This panel holds the customer's sockets on top of a robot arm. It must stay mounted and wired when the arm's plastic cover is off. Datum: elbow axis, x forward; z from the underside of the cover's top.

- Bracket: side plates with inner faces at y ±38.5 mm, joined by a top plate from z 0 to −1.5, all ending at x 36; Ø4.5 holes at x 17 and 30, z −11.5
- Cover: window 71 mm wide, with a half-round front end at x 134; M4 screws at (89, ±32.5) and (130, 0), each through a round tab, 11 mm across, that stands into the window
- Network socket: 18 mm square at (85, −6), M3 screws 29 mm apart along x
- 15-pole D-sub at (59, 21.5), mounted from behind
- Lamp M16 at (50, 0)
- Air unions M14 at (111, ±20), M12 at (113, 0)
- An earthing point, M4
- Plugging by hand, about 50 N
- 2,000 a year

To stay put without the cover, the panel needs its own hold on the bracket. Two ears are bent down at its sides and run back to x 10, between the bracket's side plates, where two M4 screws a side hold them.

It is laser cut from 1.5 mm DC01, which gives all socket cut-outs in one pass, then bent and zinc plated. The sheet is too thin for threads, so all its screw holes but the D-sub's take pressed-in clinch nuts. One more in an ear is the earthing point.

The flat is 77 mm wide and ends in a round at x 136.5. Ahead of the ears it so laps 3 mm under the window's sides, and 2.5 mm under its front. Notches 2 mm long separate the ears' bends from the wider front, so the sheet does not tear there.

The part in CadQuery (millimetres):

```python
"""User panel. z = 0 is its underside, 1.5 below the datum; TOP_Z, PANEL_Z and PANEL_EAR_Z are heights above the robot's mounting face, and the datum lies at PANEL_Z."""

import cadquery as cq

CLINCH_HOLE = {3: 4.2, 4: 5.4}
SHEET = 1.5


def both_sides(*points):
    return [(x, side * y) for x, y in points for side in (1, -1)]


PANEL_EARTH_X = 48
RJ45_BODY = 18
RJ45_EARS = 29
DSUB_EARS = 33.3
DSUB_CUT = (28.8, 11.4)
AIR_THREAD = {6: 14, 4: 12}
LAMP_THREAD = 16
TOP_Z = 422.5
COVER_WALL = 2.5
WINDOW_FRONT = 134
PANEL_Z, PANEL_SPLIT, TOP_PANEL_HALF = TOP_Z - COVER_WALL, 36, 38.5
USER_PANEL_SCREWS = both_sides((89, 32.5)) + [(130, 0)]
PANEL_EAR_X, PANEL_EAR_H, PANEL_EAR_Z, PANEL_EAR_SCREWS, PANEL_RELIEF = (10, 58), 14, 408.5, (17, 30), 2  # two ears carry the user panel on the cable bracket
TOP_RJ45 = (85, -6)
TOP_DSUB = (59, 21.5)
TOP_LAMP = (50, 0)
TOP_AIR = {"blue": (111, 20), "grey": (111, -20), "thin": (113, 0)}
LOOSE = 0.4  # play of a laser-cut hole


def rounded_port(at, length, width):
    return cq.Workplane("XY", origin=(*at, 0)).rect(length, width).extrude(SHEET).edges("|Z").fillet(1)


PANEL_ROOT, PANEL_REAR, PANEL_EAR_DROP = TOP_PANEL_HALF - 2 * SHEET, PANEL_SPLIT + LOOSE, PANEL_Z - PANEL_EAR_Z


def user_panel_top():
    """The flat of the user panel, between the bends of its ears."""
    half = [(PANEL_REAR, PANEL_ROOT), *[(PANEL_EAR_X[1] + PANEL_RELIEF, y) for y in (PANEL_ROOT, TOP_PANEL_HALF)], (WINDOW_FRONT + 2.5, TOP_PANEL_HALF)]
    rj45_x, rj45_y = TOP_RJ45
    return (
        cq.Workplane("XY")
        .polyline([(x, -y) for x, y in half] + half[::-1])
        .close()
        .extrude(SHEET)
        .edges("|Z and >X")
        .fillet(TOP_PANEL_HALF - 2)
        .faces(">Z")
        .workplane(origin=(0, 0, 0))
        .pushPoints([(rj45_x - RJ45_EARS / 2, rj45_y), (rj45_x + RJ45_EARS / 2, rj45_y)])
        .hole(CLINCH_HOLE[3])
        .pushPoints([TOP_AIR["blue"], TOP_AIR["grey"]])
        .hole(AIR_THREAD[6] + LOOSE)
        .pushPoints([TOP_AIR["thin"]])
        .hole(AIR_THREAD[4] + LOOSE)
        .pushPoints([TOP_LAMP])
        .hole(LAMP_THREAD + LOOSE)
        .pushPoints(USER_PANEL_SCREWS)
        .hole(CLINCH_HOLE[4])
        .cut(rounded_port(TOP_RJ45, RJ45_BODY + LOOSE, RJ45_BODY + LOOSE))
        .cut(rounded_port(TOP_DSUB, *DSUB_CUT))
        .cut(cq.Workplane("XY", origin=(*TOP_DSUB, 0)).slot2D(DSUB_EARS + 3.2, 3.2).extrude(SHEET))
    )


middle, low = SHEET - PANEL_EAR_DROP, SHEET - PANEL_EAR_DROP - PANEL_EAR_H / 2

# square bend of inside radius SHEET, with the ear hanging from it
ear = (
    cq.Workplane("YZ", origin=(PANEL_REAR, 0, 0))
    .moveTo(PANEL_ROOT - 1, 0)
    .lineTo(PANEL_ROOT, 0)
    .tangentArcPoint((TOP_PANEL_HALF - SHEET, -SHEET), relative=False)
    .lineTo(TOP_PANEL_HALF - SHEET, low)
    .lineTo(TOP_PANEL_HALF, low)
    .lineTo(TOP_PANEL_HALF, -SHEET)
    .tangentArcPoint((PANEL_ROOT, SHEET), relative=False)
    .lineTo(PANEL_ROOT - 1, SHEET)
    .close()
    .extrude(PANEL_EAR_X[1] - PANEL_REAR)
)
ear = ear.union(
    cq.Workplane("XY", origin=(PANEL_EAR_X[0], TOP_PANEL_HALF - SHEET, low))
    .box(PANEL_REAR - PANEL_EAR_X[0], SHEET, PANEL_EAR_H, centered=False)
)

ear_side = cq.Workplane("XZ", origin=(0, TOP_PANEL_HALF, 0))
ear_screws = ear_side.pushPoints([(x, middle) for x in PANEL_EAR_SCREWS]).circle(CLINCH_HOLE[4] / 2).extrude(2 * TOP_PANEL_HALF)
earth_screw = ear_side.pushPoints([(PANEL_EARTH_X, middle)]).circle(CLINCH_HOLE[4] / 2).extrude(SHEET)

result = (
    user_panel_top()
    .union(ear)
    .union(ear.mirror("XZ"))
    .cut(ear_screws)
    .cut(earth_screw)
)
```
